- Housing of a truck's steered drive wheel, hung under a ring gear. 300 a year.
- Datum: the upright steering axis and the ring's underside; "aside" runs along the wheel axis, which crosses 173 mm below.
- Wheel: 230 × 75 mm, centred on the steering axis, dished toward the case.
- Upright pinion shaft 73 aside: a gear of 112 mm diameter 8 to 30 below the ring, and two bearing cups of 47 mm between 46 and 88 below.
- On the steering axis, in mesh with that gear: the motor's pinion, 42 mm in diameter, 7 to 31 below the ring; its shaft ends 33.5 below.
- Wheel shaft: a 72 mm cup starting 28 aside, with a 62 mm seal outside it. A 140 mm crown wheel enters from the far end, which a lid with a 146 mm spigot closes at 120 aside.
- Oil stands 24 mm below the ring. The ring's 7 mm vent hole, 44 from the steering axis on the side away from the pinion shaft, needs an oil trap under it.
- Loads: 8.2 kN upright, 4.9 kN sideways at the floor, 520 N·m at the wheel.
- It turns ±90°; in the top 111 mm, spring travel included, keep within 149 of the steering axis.

Two crossing shafts in an oil-tight shell call for a casting. At 300 a year a sand pattern pays and a metal die doesn't; ductile iron takes the shocks. The mould parts on the plane of the two shafts, with 1.5° draft and walls of 8 mm or more, and a core forms the inside. Bearing seats, lid bore and top face are machined.

A snout of 46 mm radius reaches into the dished wheel to the seal; behind it a drum of 88 mm radius holds the crown wheel.

Only the column round the pinion shaft, 64 mm outside and 47 inside, joins the drum to the top. A side skid bends it with 4.9 kN × 0.237 m + 8.2 kN × 0.073 m = 1.76 kN·m, which makes 96 MPa; common ductile iron yields at about 250. Sharp inner corners would crack as the iron cools and could more than double that stress, so the column has 5 mm fillets at both ends, which hold the peak to about 1.9 times, or 182 MPa. To carry the lower one, the drum's face stands 40.5 aside, just outside the column, and clears the wheel by 3 mm. The snout's root and the floor of the gear's room have 3 mm fillets. The model leaves the other cast inner corners sharp, chiefly under the flange and ears; a note on the drawing gives them 3 mm too, which the patternmaker runs in.

A side skid puts 4.9 kN × 0.288 m = 1.41 kN·m on the top joint. Five M10 screws hold a flange of 120 mm radius, but the gear's room reaches 131 mm aside, beyond it. There a rim 12 mm wide, with two ears 39 deep, carries two more screws and keeps the joint shut. The ears sweep 143 mm. One dowel sits in a hole and one in a slot, so they locate without binding.

The part in build123d (millimetres):

```python
"""Gear case. z = 0 is the floor and the ring's underside lies at z = 288; the steering axis is x = y = 0, and y runs aside, toward the upright pinion shaft, here called the lay shaft."""

import math
from build123d import *

PITCH = {3: 0.5, 4: 0.7, 5: 0.8, 6: 1, 8: 1.25, 10: 1.5, 12: 1.75, 16: 2}  # ISO metric coarse
CLEAR = {3: 3.4, 4: 4.5, 5: 5.5, 6: 6.6, 8: 9, 10: 11, 12: 13.5}  # ISO 273 medium
PLAY = 0.04  # widens the dowel's slot, so that the dowel slides in it
SEAT = 0.03  # comes off every bore that takes a tapered bearing's cup
WHEEL_D = 230
AXLE_Z = WHEEL_D / 2
SPUR_M = 2
MOTOR_TEETH = 19
LAY_TEETH = 54
LAY_Y = SPUR_M * (MOTOR_TEETH + LAY_TEETH) / 2
CASE_TOP, CASE_FLANGE_R, CASE_FLANGE_T, CASE_WALL, CASE_DRAFT = 288, 120, 12, 8, 1.5
SPUR_FLOOR, SPUR_ROOM, LAY_SEAT_Z, COLUMN_R = 252, (24, 58), 200, 32
DRUM_R, DRUM_ROOM, DRUM_Y, DRUM_FACE, SNOUT_R, SNOUT_Y, CUP_Y = 88, 73, (40.5, 56), 120, 46, 15, 28  # the drum starts just outside the column
COLUMN_FILLET, CAST_FILLET = 5, 3  # a note on the drawing gives 3 to the cast inner corners that are left sharp here
LAY_CUPS = (212, 230)
CUP_RING_L = 3.5
CASE_BOLT_R, CASE_BOLTS, CASE_DOWELS, LID_BOLT_R = 104, (15, 165, 215, 270, 325), (-10, 190), 80.5
CASE_RIM_R, CASE_EAR_R, CASE_EAR_T = 70, 12, 39  # a stiff rim with two ears holds the joint shut round the lay gear
EAR_BOLT_R, EAR_BOLTS = 97, (10, 170)  # about the lay shaft, wide enough for a straight driver to pass the drum
DOWEL_SLOT = (9, 8 + PLAY)  # the case takes one dowel in a hole and the other in this slot, which points at the hole
OIL_LEVEL = 264
FILLER_SEAT = 16
BREATHER_Y = -44
OIL_TRAP = (24, 5, 4)


def polar(radius, degrees, centre=(0, 0)):
    return centre[0] + radius * math.cos(math.radians(degrees)), centre[1] + radius * math.sin(math.radians(degrees))


def tan(degrees):
    return math.tan(math.radians(degrees))


def ring(diameter, count, start=0):
    return [polar(diameter / 2, start + k * 360 / count) for k in range(count)]


def both_sides(half):
    """The corners of a symmetric outline from those on its +x side."""
    return [*half, *((-c[0], *c[1:]) for c in reversed(half) if c[0])]


def put_face(edges, mode):
    face = Face(Wire(edges))
    add(face if face.normal_at().Z > 0 else -face, mode=mode)


def outline(*corners, mode=Mode.ADD):
    """Sketches a polygon; a corner (x, y, radius) is rounded."""
    runs = []
    for k, corner in enumerate(corners):
        before, at, after = (Vector(c[:2]) for c in (corners[k - 1], corner, corners[(k + 1) % len(corners)]))
        if len(corner) < 3 or not corner[2]:
            runs.append([at])
            continue
        u, v = (before - at).normalized(), (after - at).normalized()
        half = math.radians(u.get_angle(v)) / 2
        reach = corner[2] / math.tan(half)
        runs.append([at + u * reach, at + (u + v).normalized() * corner[2] * (1 / math.sin(half) - 1), at + v * reach])
    edges = []
    for run, following in zip(runs, runs[1:] + runs[:1]):
        edges += [Edge.make_three_point_arc(*run)] if len(run) == 3 else []
        edges += [Edge.make_line(run[-1], following[0])] if (run[-1] - following[0]).length > 1e-6 else []
    put_face(edges, mode)


def belt(*wheels, mode=Mode.ADD):
    """Sketches the outline of a belt round circles (x, y, radius), listed anticlockwise."""
    pairs = list(zip(wheels, wheels[1:] + wheels[:1]))
    normals = [math.degrees(math.atan2(b[1] - a[1], b[0] - a[0]) - math.acos((a[2] - b[2]) / math.dist(a[:2], b[:2]))) for a, b in pairs]
    edges = []
    for k, (a, b) in enumerate(pairs):
        wrap = (normals[k] - normals[k - 1]) % 360
        edges += [Edge.make_three_point_arc(*(polar(a[2], normals[k] - wrap * f, a) for f in (1, 0.5, 0))), Edge.make_line(polar(a[2], normals[k], a), polar(b[2], normals[k], b))]
    put_face(edges, mode)


def window(x0, x1, y0, y1, radius=0, mode=Mode.SUBTRACT):
    outline((x0, y0, radius), (x1, y0, radius), (x1, y1, radius), (x0, y1, radius), mode=mode)


def aim(at, way, x_dir=None):
    """The place at a point, with its z along way."""
    return Location(Plane(at, x_dir=x_dir, z_dir=way))


def peg(diameter, length, way, *points, mode=Mode.ADD):
    with Locations(*(aim(p, way) for p in points)):
        Cylinder(diameter / 2, length, align=(Align.CENTER, Align.CENTER, Align.MIN), mode=mode)


def drill(diameter, depth, way, *points):
    peg(diameter, depth, way, *points, mode=Mode.SUBTRACT)


def tap(size, depth, way, *points):
    """A blind thread, with its core hole three pitches deeper."""
    drill(size, depth, way, *points)
    drill(round(size - PITCH[size] + 0.001, 1), depth + 3 * PITCH[size], way, *points)


def lathe(*corners, about=Plane.XY, mode=Mode.ADD):
    """Revolves a section of corners (diameter, z) about the z of a plane."""
    face = Face(Wire.make_polygon([(d / 2, 0, z) for d, z in corners]))
    add(Solid.revolve(face, 360, Axis.Z).moved(about.location), mode=mode)


UP = (0, 0, 1)
DOWN = (0, 0, -1)
AHEAD = (1, 0, 0)
FAR = (0, 1, 0)
NEAR = (0, -1, 0)
WHEEL_AXIS = Plane((0, 0, AXLE_Z), x_dir=AHEAD, z_dir=FAR)  # its z is the part's y
LAY_AXIS = Plane((0, LAY_Y, 0))
FILLER_AT = (0, LAY_Y + SPUR_ROOM[1] + CASE_WALL - 1, OIL_LEVEL + 4)
SPOT_FACE_D, SPOT_FACE_OUT = 80, 29  # the side cutter that seats a bolt's head, and how far outside the bolt its axis stops
LAY_CLIP_Z, LAY_GROOVE, CAGE_D, CAGE_ROOM = LAY_CUPS[1] + 12 + CUP_RING_L, (49.5, 1.85), 43, 6  # DIN 472 47 x 1.75; the room that a 30204's cage needs
LID_LEAD = 1.5  # the O-ring's lead-in, at 30 degrees


def flange_seats(out=0):
    """Where the heads of the flange's bolts sit, or the points so far outside them."""
    return [(*polar(CASE_BOLT_R + out, a), CASE_TOP - CASE_FLANGE_T + 1) for a in CASE_BOLTS]


def ear_seats(out=0):
    """Where the heads of the ears' bolts sit, or the points so far outside them."""
    return [(*polar(EAR_BOLT_R + out, a, (0, LAY_Y)), CASE_TOP - CASE_EAR_T + 1) for a in EAR_BOLTS]


def case_seats(out=0):
    return flange_seats(out) + ear_seats(out)


def case_blank(stock=0):
    """The gear case's outside, parted on the plane of its two axes; stock is left on the faces that are machined."""
    flange, drum, lean = CASE_TOP - CASE_FLANGE_T, SPUR_FLOOR - 12, tan(CASE_DRAFT)
    top = [(130, CASE_TOP + stock), (0, CASE_TOP + stock + 130 * lean * bool(stock))]
    with BuildPart() as disc:
        peg(2 * CASE_FLANGE_R, 3 * CASE_FLANGE_T, UP, (0, 0, flange - CASE_FLANGE_T))
        with BuildSketch(Plane.XZ):  # draft on both faces
            outline(*both_sides([(0, flange - 130 * lean), (130, flange), *top]))
        extrude(amount=200, both=True, mode=Mode.INTERSECT)
    with BuildPart() as ears:
        with BuildSketch(Plane.XY.offset(drum)):
            for x, y, _ in ear_seats():
                belt((0, LAY_Y, CASE_RIM_R), (x, y, CASE_EAR_R))
        extrude(amount=CASE_TOP + CASE_FLANGE_T - drum)
        with BuildSketch(Plane.XZ):
            outline(*both_sides([(0, CASE_TOP - CASE_EAR_T - 130 * lean), (130, CASE_TOP - CASE_EAR_T), *top]))
        extrude(amount=200, both=True, mode=Mode.INTERSECT)
    with BuildPart() as case:
        with BuildSketch(Plane.XY.offset(drum - 4)):
            belt((0, 0, SPUR_ROOM[0] + CASE_WALL), (0, LAY_Y, SPUR_ROOM[1] + CASE_WALL))
        extrude(amount=CASE_TOP + CASE_FLANGE_T - drum)
        with BuildSketch(Plane.XZ):
            outline(*both_sides([(0, drum - 3), (130, drum - 3 + 130 * lean), *top]))
        extrude(amount=200, both=True, mode=Mode.INTERSECT)
        add(disc.part)
        add(ears.part)
        for radius, y0, y1, over in ((SNOUT_R, SNOUT_Y, DRUM_Y[1], 0), (DRUM_R, DRUM_Y[0], DRUM_FACE + stock, DRUM_R * lean * bool(stock))):  # snout and drum
            with BuildPart() as barrel:
                lathe((0, 0), (2 * radius, 0), (2 * radius, y1 + 5), (0, y1 + 5), about=WHEEL_AXIS)
                if radius == DRUM_R:  # the column stands on the drum, and its fillet is cut off at the drum's face
                    lathe((0, AXLE_Z + DRUM_ROOM), (2 * COLUMN_R, AXLE_Z + DRUM_ROOM), (2 * COLUMN_R, drum + 2), (0, drum + 2), about=LAY_AXIS)
                    fillet(barrel.edges().filter_by(lambda e: AXLE_Z + DRUM_ROOM < e.center().Z < AXLE_Z + DRUM_R + 1), COLUMN_FILLET)
                with BuildSketch():
                    outline(*both_sides([(0, y0), (radius + 1, y0 + radius * lean), (radius + 1, y1), (0, y1 + over)]))
                extrude(amount=CASE_TOP, mode=Mode.INTERSECT)
        split(bisect_by=Plane.YZ, keep=Keep.BOTTOM)  # the draft breaks the next two edges at the parting plane, so one half is filleted and mirrored
        for at, size in (((-COLUMN_R, LAY_Y, drum), COLUMN_FILLET), ((-SNOUT_R, DRUM_Y[0], AXLE_Z), CAST_FILLET)):  # the column's top and the snout's root
            fillet(case.edges().filter_by(lambda e: (e.center() - Vector(at)).length < 5), size)
        mirror(about=Plane.YZ)
    return case.part


def case_room(stock=0, prints=0):
    """The gear case's inside; the core leaves stock in the seats and stands out in its prints."""
    with BuildPart() as room:
        with BuildSketch(Plane.XY.offset(SPUR_FLOOR)):
            belt((0, 0, SPUR_ROOM[0]), (0, LAY_Y, SPUR_ROOM[1]))
        extrude(amount=CASE_TOP + 1 + prints - SPUR_FLOOR)
        fillet(room.faces().sort_by(Axis.Z)[0].edges(), CAST_FILLET)
        seat, cage = 47 - SEAT - 2 * stock, CAGE_D - 2 * stock  # 30204 cups
        lathe((0, AXLE_Z + 50), (37, AXLE_Z + 50), (37, LAY_SEAT_Z - CAGE_ROOM), (cage, LAY_SEAT_Z - CAGE_ROOM + stock), (cage, LAY_SEAT_Z), (seat, LAY_SEAT_Z + stock), (seat, SPUR_FLOOR + 1), (0, SPUR_FLOOR + 1), about=LAY_AXIS)
        seal, cup, spigot, start = 62 - 2 * stock, 72 - SEAT - 2 * stock, 2 * (DRUM_ROOM - stock), SNOUT_Y - 2 - prints  # 45 x 62 x 7 seal, 30207 cup
        lathe((0, start), (seal, start), (seal, CUP_Y + stock), (cup, CUP_Y + stock), (cup, DRUM_Y[1]), (2 * DRUM_ROOM - 12, DRUM_Y[1]), (2 * DRUM_ROOM, DRUM_Y[1] + 3),
              (2 * DRUM_ROOM, DRUM_FACE - 20), (spigot, DRUM_FACE - 16), (spigot, DRUM_FACE + 1 + prints), (0, DRUM_FACE + 1 + prints), about=WHEEL_AXIS)
    return room.part


with BuildPart() as case:
    add(case_blank())
    add(case_room(), mode=Mode.SUBTRACT)
    drill(*LAY_GROOVE, UP, (0, LAY_Y, LAY_CLIP_Z))
    lathe((0, DRUM_FACE - LID_LEAD / tan(30)), (2 * DRUM_ROOM, DRUM_FACE - LID_LEAD / tan(30)), (2 * (DRUM_ROOM + LID_LEAD), DRUM_FACE), (0, DRUM_FACE), about=WHEEL_AXIS, mode=Mode.SUBTRACT)
    drill(CLEAR[10], CASE_EAR_T, UP, *case_seats())
    drill(SPOT_FACE_D, 8, DOWN, *case_seats(SPOT_FACE_OUT))  # seats for the bolts' heads
    drill(8, CASE_FLANGE_T + 5, DOWN, (*polar(CASE_BOLT_R, CASE_DOWELS[0]), CASE_TOP))
    with BuildSketch(Plane.XY.offset(CASE_TOP)), Locations(polar(CASE_BOLT_R, CASE_DOWELS[1])):
        SlotOverall(*DOWEL_SLOT)
    extrude(amount=-CASE_FLANGE_T - 5, mode=Mode.SUBTRACT)
    tap(6, 14, NEAR, *((x, DRUM_FACE, AXLE_Z + z) for x, z in ring(2 * LID_BOLT_R, 6)))
    drill(FILLER_SEAT, CASE_WALL, FAR, FILLER_AT)
    drill(10, CASE_WALL, NEAR, FILLER_AT)
    with BuildSketch(Plane.XY.offset(CASE_TOP)):
        with Locations((0, BREATHER_Y)):
            Circle(OIL_TRAP[0] / 2)
        window(-OIL_TRAP[2] / 2, OIL_TRAP[2] / 2, BREATHER_Y, 0, mode=Mode.ADD)
    extrude(amount=-OIL_TRAP[1], mode=Mode.SUBTRACT)

result = case.part
```
